- Covers the aileron servo in the top of a drone's right wing and keeps rain out of the bay.
- Datum: the servo's shaft, at the middle of its arm. Sizes in mm.
- Skin opening: 65.4 spanwise, 55.4 fore and aft, centred 17 inboard and 8 ahead. The skin is about 12 above the shaft at the front and 14.5 at the rear.
- Foam tape 3 wide and 2 thick surrounds the opening, 0.8 from its edge; it seals at 1.3.
- Four posts for 2.2 tapping screws stand at ±28 and ±23 about the opening's centre, tops 12.3 above the shaft.
- The arm, with the washer that holds the rod, reaches 27.5 up and swings 20° each way. A 2.5 rod leaves it aft, 4.3 outboard and 24 up; the rod's bent end reaches 4.5 inboard.
- Load: about 6 N of suction and foam pressure.
- 50 a year.

The arm stands well above the skin, so a flat lid won't do. The cover is a thin plate that follows the wing, with a narrow hood over the arm. Sintered nylon makes both in one piece.

The plate is 1 mm thick and measures 76.4 x 66.4 mm, so it laps the skin by 5.5 mm all round. A skirt at its edge comes down to 0.3 mm above the skin and shelters the foam. Four pillars land on the posts, so the screws can't crush the tape past 1.3 mm.

The hood is 14 mm wide with 1 mm flanks. That leaves about 1 mm beside the rod's bent end, and 1.3 mm over the rod's washer. Its front slopes for the air.

The roof needs that 1.3 mm. The cover and the posts are both sintered, and each may be 0.3 mm out, which leaves 0.7 mm at worst. A roof 1 mm lower would clear the washer by only 0.3 mm, so it could come down on it and hold the aileron.

The rod leaves by a slit 3.6 mm wide. The slit faces aft, away from driven rain, and its 6.5 mm depth shields it further. It runs down through the plate and the skirt as well, so that the cover can be set down over the rod. There 3.6 mm of the tape lies bare and unpressed, and a little water can get past; the servo is sealed, and the wing has drains.

CAD program (CadQuery, mm):

```python
"""Starboard servo cover.

The origin is on the aileron's hinge, 95 aft of the servo's shaft, which is the brief's datum; y runs aft and z up.
The cover is drawn for the port wing, with x outboard, and mirrored at the end.
"""

import math
import cadquery as cq

SIDES = (1, -1)  # upper, lower
GASKET = 1.3
WING = [(525, -125, 330), (925, -86, 292)]  # x, leading edge, trailing edge
WING_FOIL = ((0, 0, 0), (1, 1.9, 1.4), (4, 4, 2.5), (9, 6, 3.1), (16, 7.6, 3.3), (25, 8.7, 3.1), (36, 9, 2.6), (49, 8.3, 1.8),
             (64, 6.6, 1), (81, 3.9, 0.5), (100, 0.26, 0.3))
AILERON = [(600, 186), (895, 170)]  # ends of the hinge line
SERVO_X = 152
ARM = 24
ROD_X = 4.3
COVER, COVER_AT, COVER_Z, COVER_SCREWS = (64, 54), (-17, -103), 12.3, (56, 46)  # the bay, and the top of its posts
COVER_LAP, COVER_T, COVER_SEATS = 6.2, 1, (15.2, 17.3)  # the cover laps the skin on a gasket; seats of its front and rear screws
HOOD, HOOD_X = [(-131, 10), (-106.8, 30.4), (-82, 30.4), (-70, 28.5), (-70, 10)], (-6.6, 7.4)  # over the arm, 1.3 clear of the rod's washer: its side view, and its flanks


def foil_curve(foil, side):
    """One side of a section of chord 1, whose parameter is the root of the place along the chord."""
    i = 1 if side > 0 else 2
    ways = [cq.Vector(0, foil[1][i] / 10, 0), cq.Vector(2, 2.1 * (foil[-1][i] - foil[-2][i]) / (foil[-1][0] - foil[-2][0]), 0)]
    return cq.Edge.makeSpline(
        [cq.Vector(row[0] / 100, row[i] / 100, 0) for row in foil],
        tangents=ways,
        parameters=[math.sqrt(row[0] / 100) for row in foil],
        scale=False,
    )


FOIL_CURVES = {side: foil_curve(WING_FOIL, side) for side in SIDES}


def foil_point(front, back, side, share, inset=0.0):
    """(y, z) on one side of a section at a share of its chord, set in by inset."""
    at, ahead, behind = (
        FOIL_CURVES[side].positionAt(min(max(math.sqrt(share) + d, 0), 1), mode="parameter") for d in (0, 1e-6, -1e-6)
    )
    chord = back - front
    way = (ahead - behind).normalized()
    return front + at.x * chord + way.y * inset, side * (at.y * chord - way.x * inset) if share else 0


def wing_station(x):
    """Leading and trailing edge at x."""
    (start, *a), (end, *b) = WING
    return [u + (v - u) * (x - start) / (end - start) for u, v in zip(a, b)]


def foil_wire(x, inset=0.0, last=1.0):
    """The wing's section at x, up to a share of its chord."""
    above, below = (
        [cq.Vector(x, *foil_point(*wing_station(x), side, last * (k / 16) ** 2, inset)) for k in range(17)] for side in SIDES
    )
    points = above[::-1] + below[1:]
    line = cq.Edge.makeSpline(points, parameters=list(range(len(points))))
    return cq.Wire.assembleEdges([line, cq.Edge.makeLine(points[-1], points[0])])


def panel(xs, inset=0.0, last=1.0):
    """A straight-tapered piece of wing through the sections at xs."""
    return cq.Solid.makeLoft([foil_wire(x, inset, last) for x in xs], True)


def hinge_end(x, y):
    """The middle of the wing's section at y."""
    front, back = wing_station(x)
    return cq.Vector(x, y, sum(foil_point(front, back, side, (y - front) / (back - front))[1] for side in SIDES) / 2)


HINGE_ENDS = [hinge_end(x, y) for x, y in AILERON]
HINGE_WAY = (HINGE_ENDS[1] - HINGE_ENDS[0]).normalized()
HINGE_AT = cq.Location(cq.Plane(HINGE_ENDS[0], HINGE_WAY, HINGE_WAY.cross(cq.Vector(0, 1, 0))))  # in the port wing; x runs along the hinge
AILERON_LINK_AT = HINGE_AT * cq.Location((SERVO_X, 0, 0), (1, 0, 0), -6.5)  # tilted so that the cover lies flush with the skin


def over_skin(low, high, grow):
    """In the servo's frame: what lies between two heights over the upper skin, inside its bay's outline grown by a size."""
    middle = (AILERON_LINK_AT * cq.Location((*COVER_AT, COVER_Z))).toTuple()[0][0]
    xs = [middle - 60, middle + 60]
    return (
        cq.Workplane("XY", origin=(*COVER_AT, 5))
        .rect(COVER[0] + 2 * grow, COVER[1] + 2 * grow)
        .extrude(40)
        .edges("|Z")
        .fillet(3 + grow)
        .intersect(cq.Workplane(obj=panel(xs, -high, 0.8).moved(AILERON_LINK_AT.inverse)))
        .cut(cq.Workplane(obj=panel(xs, -low, 0.8).moved(AILERON_LINK_AT.inverse)))
    )


def make_port_servo_cover():
    """It follows the skin and is screwed down on a gasket. Its hood closes the arm in, but for a slit for the rod, which faces aft."""
    (nose, foot), (brow, top), *_, (end, _) = HOOD
    hood = (
        cq.Workplane("YZ", origin=(HOOD_X[0], 0, 0))
        .polyline(HOOD)
        .close()
        .extrude(HOOD_X[1] - HOOD_X[0])
        .edges("|X and >Z")
        .fillet(12)
        .cut(over_skin(-6, GASKET + COVER_T / 2, COVER_LAP + 1))
    )
    hollow = (
        cq.Workplane("YZ", origin=(HOOD_X[0] + COVER_T, 0, 0))
        .polyline([(nose + 2, foot), (brow + 0.8, top - 1.2), (end - 6.5, top - 2.2), (end - 6.5, foot)])
        .close()
        .extrude(HOOD_X[1] - HOOD_X[0] - 2 * COVER_T)
    )
    slit = cq.Workplane("XY", origin=(ROD_X, end - 8, foot)).box(2 * 1.8, 10, ARM + 2 - foot, centered=(True, False, False))
    cover = (
        over_skin(0.3, GASKET + COVER_T, COVER_LAP)
        .cut(over_skin(0, GASKET, COVER_LAP - COVER_T))
        .union(hood)
        .cut(hollow)
        .cut(slit)
    )
    for way, seat in zip((-1, 1), COVER_SEATS):
        screws = cq.Workplane("XY", origin=(COVER_AT[0], COVER_AT[1] + way * COVER_SCREWS[1] / 2, COVER_Z)).rarray(COVER_SCREWS[0], 1, 2, 1)
        cover = cover.union(screws.circle(5.6 / 2).extrude(seat - COVER_Z))
        cover = cover.cut(screws.circle(2.4 / 2).extrude(seat + 1 - COVER_Z, combine=False))
    return cover


result = make_port_servo_cover().mirror("YZ")
```
